Two soft wires in PVC skins, 0.6 mm thick over all, are the feelers of a toy bug, and this piece anchors them inside its head. It is trapped as the two halves of the head close, in a pocket 4.7 mm wide and 2.7 high that runs across the seam with about 8 mm of room; the pocket is open at the top over a width of 2.9, and its floor starts 1 mm either side of the seam. The wires leave through a slot 1.0 × 4.4 mm, centred on the seam 2.5 above the piece, and must neither pull out nor spin when a child bends them; 100,000 a year.

The wires arrive straight, so I can thread them and let a bend do the holding. The block is moulded in ABS, 4.5 × 2.5 mm in section, which leaves 0.2 of play in the pocket. The pocket's lips overlap it by 0.8 mm a side and stop it coming up. It is 6.7 long, with rounded ends.

Two 0.8 mm holes stand 1.7 either side of the seam, under the ends of the slot. Under each hole a groove, 0.8 wide and deep, runs out to the edge. The wire's end is hooked into it, so a pull lands on the block and the groove's walls stop the wire from turning. Both grooves lie over the pocket's floor, which keeps the hooks in.

The model, in OpenSCAD:

```openscad
// Antenna block.

$fn = 96;

LEAD_IN = 0.3;
ANTENNA_HALF = 1.7;
BLOCK_L = 6.7;
BLOCK_W = 4.5;
BLOCK_T = 2.5;
WIRE_HOLE = 0.8;

eps = 0.01;

// A hole up through the block, and the groove under it in which the wire's hook lies.
module wire_passage(side) {
    radius = WIRE_HOLE / 2;
    translate([0, side * ANTENNA_HALF, 0]) {
        // A round hole along Z with a lead-in at its mouth.
        rotate_extrude()
            polygon([
                [0, -eps],
                [radius + LEAD_IN, -eps],
                [radius + LEAD_IN, WIRE_HOLE],
                [radius, WIRE_HOLE + LEAD_IN],
                [radius, BLOCK_T + eps],
                [0, BLOCK_T + eps]
            ]);
        translate([0, -WIRE_HOLE / 2, -eps])
            cube([BLOCK_W / 2 + eps, WIRE_HOLE, WIRE_HOLE + eps]);
    }
}

difference() {
    linear_extrude(BLOCK_T)
        intersection() {
            circle(BLOCK_L / 2);
            square([BLOCK_W, BLOCK_L], center = true);
        }
    for (side = [-1, 1])
        wire_passage(side);
}
```
